Operators change the needle on a dispensing valve several times a week. The valve ends in an adapter with a Luer cone; your part pulls the needle on to that cone and keeps it there.

Datum: the shoulder where the cone begins, z up. Above it the adapter has an M12 × 1 thread up to z 12, then a 17 mm hexagon whose underside is at z 14. The valve sits in a clamp whose shelf surrounds that hexagon: the shelf's underside is at z 13, and its hole is 21 mm wide. The needle is a standard Luer-lock type: seated, its mouth is at z −3, and its lugs take up the next 2 mm. The lugs measure at least 7.73 mm across, the hub below them at most 6.73, and the rest of the needle is thinner.

Adhesive at 6 bar pushes the needle off with about 9 N. The nut gets sticky and is soaked in solvent. 300 a year.

The nut hangs the needle by its lugs, so the size that matters is the bore in its lip: 6.9 mm. The largest hub still drops through with 0.17 to spare, and the smallest lugs rest on the lip by 0.4 mm on each side. The needle is dropped in from above, and nut and needle go on together.

It is turned from 17 mm hexagon bar in stainless 303, which takes the solvent. The adapter's hexagon is 17 too, so one spanner fits both, though it reaches the adapter's only while the valve is out of its clamp.

The lip is 3 mm thick with its upper face at z −5, right under the seated lugs. Above it a 2 mm clearance at 11 mm diameter lets the tap run out, then comes the M12 × 1 thread. The nut is 21 long and ends at z 13, 1 mm short of the adapter's hexagon, so tightening it always loads the cone and never the hexagon. That is level with the underside of the clamp's shelf; if a needle seats a little higher, the nut's corners, 19.6 mm across, pass into the 21 mm hole.

The part in OpenSCAD (millimetres):

```openscad
// Needle nut. Its lip draws the needle's lugs on to the Luer cone.
//
// Here z 0 is the nut's top, which is z 13 from the brief's datum; z points up in both.

$fn = 96;

SHELF = 8;  // thickness of the clamp's shelf; the nut's top is level with its underside
ADAPTER_AF = 17;
NEEDLE_NUT_L = 21;
ADAPTER_L = 21;
// ISO 80369-7 Luer cone and socket
LUER_D = 4;
LUER_MOUTH = 4.3;
LUER_L = 8;
LUER_TAPER = 0.06;
NEEDLE_FLANGE = [7.8, 2];
NUT_BORE = 6.9;
NEEDLE_Z = round((LUER_MOUTH - LUER_D) / LUER_TAPER) - LUER_L - ADAPTER_L;  // the seated needle's mouth, from the shelf's upper face
NUT_LIP = NEEDLE_Z - NEEDLE_FLANGE[1] + SHELF;  // from the nut's top
eps = 0.01;

module rod(d, z0, z1) {
    translate([0, 0, z0])
        cylinder(d = d, h = z1 - z0);
}

module hexagon(flats) {
    circle(d = flats / cos(30), $fn = 6);
}

difference() {
    translate([0, 0, -NEEDLE_NUT_L])
        linear_extrude(NEEDLE_NUT_L)
            hexagon(ADAPTER_AF);
    rod(NUT_BORE, -NEEDLE_NUT_L - eps, eps);
    rod(11, NUT_LIP, eps);
    rod(12, NUT_LIP + 2, eps);  // M12 x 1
}
```
